- Purpose: gives M8 screws a strong thread in the wall of a closed steel tube, so that motor brackets can be screwed on from outside.
- The tube's wall is 4 mm thick, and its inside cannot be reached with a spanner.
- The brackets lie flat on the wall, so nothing may stand proud of it.
- Inside, up to 20 mm is free.
- Screws are class 8.8, fully tightened, about 16 kN each. They reach up to 12.6 mm below the wall's outer face.
- The brackets shake with their motors and come off for service.
- 10 a machine, 600 a year.

Four millimetres of wall hold only three turns of an M8 thread, too few for a fully tightened screw that is undone for service. A bush 12 mm long gives more than nine turns, one and a half times the screw's diameter.

It is a slice of 16 mm round S235 bar with a thread right through, so a screw that reaches past 12 mm does not bottom. Around the thread 4 mm of steel is left, enough to weld to the wall without burning into the hole. It ends flush with the outside and stands 8 mm into the tube.

Blind rivet nuts would be quicker to fit, but they can turn in the wall once a screw seizes. The weld can only be laid from outside, and it is ground flush for the bracket. On a square edge, only what has melted into the tight joint would then be left to hold. So the bush's outer edge has a bevel of 2 mm at 45 degrees, which the weld fills; 2 mm of steel still lie between the bevel and the thread. Apart from that, sawing is all the shaping that the bush needs. The thread is cut after welding, so heat and spatter cannot spoil it.

The model, in CadQuery:

```python
"""Thread bush."""

import cadquery as cq

INSERT_D, INSERT_L, INSERT_BEVEL = 16, 12, 2

result = (
    cq.Workplane("XY")
    .circle(INSERT_D / 2)
    .extrude(-INSERT_L)
    .faces(">Z")
    .edges()
    .chamfer(INSERT_BEVEL)  # holds the weld, which is ground flush
    .faces(">Z")
    .workplane()
    .hole(8)
)
```
